On a guided electric cylinder one plate joins the driven rod to two guide shafts and carries the customer's tool. About the rod's axis, the tool needs four M5 on an 18 mm square, two 3 mm dowels 10 mm above and below, and M4 threads 37.5 mm to each side and 10 mm up and down, on a face free of screw heads; behind, the rod ends in an 11.95 mm spigot, 2 mm long, on a 21.96 mm collar, and the 10 mm shafts stand at 37.5 mm to each side, all three tapped M5. It passes on a 100 N push, 60 N across the rod, 0.3 N m of twist, and 3 kN of pull from the tool in a rare overrun; a base plate lies 21 mm below the axis, and 1,000 plates are used a year.

A flat piece with holes from both faces is milled from 6061-T6 bar, with the tool's face and all its holes first so that threads and dowels agree.

It measures 88 x 30 mm, which keeps it 6 mm above the base plate. Its 12 mm thickness adds up at the centre: 5.5 mm to sink an M5 head, 4.2 mm of metal under it, and 2.3 mm for the rod's seat. In an overrun the centre screw pulls 3 kN through that metal: 3,000 / (π x 8.5 x 4.2) = 27 MPa.

The rod's seat is 12 mm wide and 0.3 mm deeper than the spigot, so the collar alone takes the push. The shaft seats are 10.2 mm wide and 2 mm deep. That play lets the shafts settle where their bushes want them before the screws are tightened. The dowel holes are 4 mm deep.

The model, in CadQuery:

```python
"""Front plate."""

import cadquery as cq

GUIDE_Y = 37.5
CLEAR = {3: 3.4, 4: 4.5, 5: 5.5}
EDGE = 0.3
PLATE_W, PLATE_H, PLATE_T, PLATE_R = 88, 30, 12, 4
PLATE_SINK = (9.5, 5.5)
PLATE_SEAT = 2  # shafts and rod end enter by so much
ROD_SEAT_DEPTH = PLATE_SEAT + 0.3  # the rod end bears on its collar alone
SHAFT_SEAT_D, ROD_SEAT_D = 10.2, 12  # the shafts find their places before they are tightened
LOAD_PITCH = 18  # four M5 for the load
END_HOLE_PITCH = 20  # two M4 at each end
PIN_D, PIN_DEPTH, PIN_PITCH = 3, 4, 20  # H7 holes for the load's dowels


def square(across, up=None, about=0):
    return [(i * across / 2, about + k * (up or across) / 2) for i, k in ((-1, -1), (1, -1), (1, 1), (-1, 1))]


GUIDES = [(-GUIDE_Y, 0), (GUIDE_Y, 0)]
PLATE_SCREWS = [GUIDES[0], (0, 0), GUIDES[1]]
LOAD_HOLES = square(LOAD_PITCH)
END_HOLES = square(2 * GUIDE_Y, END_HOLE_PITCH)
PIN_HOLES = [(0, -PIN_PITCH / 2), (0, PIN_PITCH / 2)]


plate = (
    cq.Workplane("XY")
    .box(PLATE_W, PLATE_H, PLATE_T, centered=(True, True, False))
    .edges("|Z")
    .fillet(PLATE_R)
    .faces("|Z")
    .edges()
    .chamfer(EDGE)
)
plate = (
    plate.faces("<Z")
    .workplane(origin=(0, 0, 0))
    .pushPoints(PLATE_SCREWS)
    .cboreHole(CLEAR[5], PLATE_SINK[0], PLATE_SINK[1])
    .pushPoints(LOAD_HOLES)
    .hole(5)
    .pushPoints(END_HOLES)
    .hole(4)
    .pushPoints(PIN_HOLES)
    .hole(PIN_D, PIN_DEPTH)
    .pushPoints(PIN_HOLES)
    .hole(PIN_D - 0.2, PIN_DEPTH + 1)
)
plate = (
    plate.faces(">Z")
    .workplane(origin=(0, 0, PLATE_T))
    .pushPoints([(0, 0)])
    .hole(ROD_SEAT_D, ROD_SEAT_DEPTH)
    .pushPoints(GUIDES)
    .hole(SHAFT_SEAT_D, PLATE_SEAT)
)
plate = (
    plate.faces(">Z")
    .edges("%CIRCLE")
    .filter(lambda e: 2 * e.radius() > SHAFT_SEAT_D - EDGE)
    .chamfer(EDGE)
)

result = plate
```
